Between an air drill's body and its drilling head sits a round piece that joins them and houses a planetary gear. Distances run forward from the motor's front face.
- Body: its front face is at 10 mm, with an M36x1.5 female thread. Screwing this piece home must clamp the motor endways.
- A ring gear, 31 mm across, is held at 0 to 8.5 mm against 1.9 N m.
- The planet carrier turns ahead of it, 23 mm across, in a ball bearing 16 mm across at 26 to 31 mm and a needle bearing 12 mm across at 42 to 50 mm.
- Head: an M18x1 female thread at 43 to 51 mm, with a lock ring behind it at 37.5 to 43 mm.
- A push of up to 890 N reaches the head 27.6 mm off the axis.
- It must come off for motor service with an ordinary spanner. 1,000 a year.

Every seat here is round and on one axis, so it's a turned part, and turning them together keeps gear and bearings in line. The threads are thin-walled and get undone for service, which calls for steel; I take 42CrMo4, blackened.

The rear end bears on the motor. The 39 mm shoulder stops 0.3 mm short of the body's face, so tightening goes into the motor and not into the body. Inside, the bore steps down from 31 mm for the ring gear to 26 mm round the carrier, then to the two bearing seats. Both bearings and the ring are pressed in.

The wall is thinnest, 1.4 mm, at the relief ahead of the M36 thread. In front, the M18x1 neck is 16.7 mm at its relief with a 12 mm bore. The push bends it by 890 × 27.6 = 24,600 N mm, which is 73 MPa. Flats 37 mm across take an adjustable spanner.

The model, in build123d:

```python
"""Gear nose. z runs backward from its front end; the motor's front face is at z = 50.5, so a distance d in the brief is z = 50.5 - d."""

from build123d import *

CUT = Mode.SUBTRACT
UP = (Align.CENTER, Align.CENTER, Align.MIN)


def steps(*parts, start=0):
    """A turned outline (z, diameter) from steps (diameter, length) and cones (from, to, length)."""
    points = []
    for *sizes, length in parts:
        points += [(start, sizes[0]), (start := round(start + length, 3), sizes[-1])]
    return list(dict.fromkeys(points))


SNUG = 0.02
SEAT_688 = 15.99
RING_D = 31
RING_W = 8.5
NOSE_THREAD = 36
FINE_THREAD = 18
SEAL_ROOT = 16.7
RELIEF = 1.5
NOSE = steps((16.8, FINE_THREAD, 0.6), (FINE_THREAD, 13.4), (SEAL_ROOT, RELIEF), (20, 1), (38, 39, 0.5), (39, 23.2), (33.8, 2.3), (NOSE_THREAD, 7.1), (NOSE_THREAD, 34.2, 0.9))
NOSE_BORE = steps((12 - SNUG, 19.5), (SEAT_688, 5), (26, 17.5), (RING_D, RING_W))
NOSE_FLATS = 37
NOSE_FLATS_TO = 27.5


def half(outside, inside=()):
    """The half section of a turned piece."""
    inside = inside or [(outside[0][0], 0)]
    if inside[0][0] > outside[0][0]:
        inside = [(outside[0][0], 0), (inside[0][0], 0), *inside]
    if inside[-1][0] < outside[-1][0]:
        inside = [*inside, (inside[-1][0], 0), (outside[-1][0], 0)]
    return Face(Wire.make_polygon([(d / 2, 0, z) for z, d in dict.fromkeys([*outside, *inside[::-1]])]))


def turned(outside, inside=()):
    with BuildPart() as piece:
        revolve(half(outside, inside), Axis.Z)
    return piece.part


blank = turned(NOSE, NOSE_BORE)
across = NOSE_FLATS
length = NOSE_FLATS_TO
start = 0

with BuildPart() as piece:
    add(blank)
    with Locations((across, 0, start), (-across, 0, start)):
        Box(across, across, length, align=UP, mode=CUT)

result = piece.part
```
